A toy bubble machine needs a wheel that dips into a soap dish and carries films past a fan, at least two a second when tired cells turn it at only 17 rpm. It goes on a 2 mm steel shaft whose last 10 mm are 1.5 mm square; the shaft lies 64 mm above the base, a dish floor of up to 3 mm must pass under the wheel, and the 70 mm fan blows parallel to the shaft, 52 mm from it. A child pulls the wheel off by hand to change the dish, yet it must not creep off in use, and a finger that holds it meets a stall torque of 275 mN m; 50,000 are needed a year.

Two films a second at 17 rpm need at least eight rings. Ten give 2.8 a second and leave some for films that burst. They stand on a 50 mm radius, in the middle of the air stream. With their serrations, which hold soap, they reach 60.1 mm and leave 3.9 mm for the dish.

The wheel is acetal, which resists soap and bears a stall that PP would not. The mould fills from the hub, so the ten 3.6 mm spokes fill evenly.

The socket is 1.55 mm square and slides freely. Only its last 0.8 mm narrows to 1.46 mm and nips the shaft; I expect it to let go at about 25 N. The 8.5 mm boss behind the wheel gives the square its length.

The weak spot is a held wheel. The 2 mm shaft rounds the corners of its 1.5 mm square and leaves flats only 1.32 mm wide, so stall puts at least 275 / (0.5 x 1.32² x 8.4) = 38 MPa on the socket's flats. PP yields at about 33 MPa, so a PP socket would be some 5 MPa too weak and could round out. Acetal yields at about 65 MPa; as it is about twice as stiff, the nip is only 0.04 mm, half of what PP would need for the same hold. The held wheel and the pull that frees it have to be tested.

The model, in CadQuery:

```python
"""Wand wheel. Its front lies on z = 0, the hub points to -z."""

import math
import cadquery as cq

AXLE = 2
SQUARE, SQUARE_SOCKET = 1.5, 1.55  # a shaft's driving end
LEAD_IN = 0.3
DRAFT = 1
SLOPE = math.tan(math.radians(DRAFT))
WALL = 1.5
COLLAR_D = 5
WAND_RINGS, WAND_R, WAND_T, WAND_SPOKE, WAND_HUB_D, WAND_EYE_R, WAND_BOSS_L = 10, 50, 2.2, 3.6, 28, 7.5, 8.5
WAND_RING_R, WAND_TOOTH_R, WAND_TEETH, WAND_TOOTH_W = (6.6, 8.9), (5.6, 10.1), 16, 1.4
WAND_NIP, WAND_NIP_L = 0.04, 0.8  # the end of the acetal socket holds the wheel on with about 25 N


def turned(profile):
    """Revolves (radius, height) points about the upright through the origin."""
    return cq.Workplane("XZ").polyline(profile).close().revolve(360, (0, 0), (0, 1))


def boss(d, root, tip):
    """Drafted round boss from height root to tip, d across at the tip."""
    return turned([(0, root), (d / 2 + SLOPE * abs(tip - root), root), (d / 2, tip), (0, tip)])


def square(size, start, end):
    return cq.Workplane("XY", origin=(0, 0, start)).rect(size, size).extrude(end - start)


mouth = -WAND_T - WAND_BOSS_L
spoke = (
    cq.Workplane("XY")
    .box(WAND_R - sum(WAND_RING_R) / 2 - WAND_EYE_R + 1, WAND_SPOKE, WAND_T, centered=(False, True, False))
    .translate((WAND_EYE_R - 1, 0, -WAND_T))
)
wand = (
    cq.Workplane("XY", origin=(WAND_R, 0, 0))
    .circle(WAND_RING_R[1])
    .circle(WAND_RING_R[0])
    .extrude(-WAND_T)
    .union(
        cq.Workplane("XY", origin=(WAND_R, 0, 0))
        .polarArray(sum(WAND_TOOTH_R) / 2, 0, 360, WAND_TEETH)
        .slot2D(WAND_TOOTH_R[1] - WAND_TOOTH_R[0], WAND_TOOTH_W)  # serrations hold the soap
        .extrude(-WAND_T)
    )
    .union(spoke)
)

wheel = (
    cq.Workplane("XY")
    .circle(WAND_EYE_R)
    .extrude(-WAND_T)
    .union(cq.Workplane("XY", origin=(0, 0, -WAND_T)).circle(WAND_HUB_D / 2).extrude(WAND_T - 0.7))
    .union(boss(COLLAR_D + 0.5, -WAND_T, mouth))
    .cut(square(SQUARE_SOCKET, mouth, -WALL - WAND_NIP_L))
    .cut(square(SQUARE - WAND_NIP, -WALL - WAND_NIP_L, -WALL))
    .cut(turned([(0, mouth), (AXLE / 2 + LEAD_IN, mouth), (SQUARE / 2, mouth + 2 * LEAD_IN), (0, mouth + 2 * LEAD_IN)]))
)
for i in range(WAND_RINGS):
    wheel = wheel.union(wand.rotate((0, 0, 0), (0, 0, 1), i * 360 / WAND_RINGS))

result = wheel
```
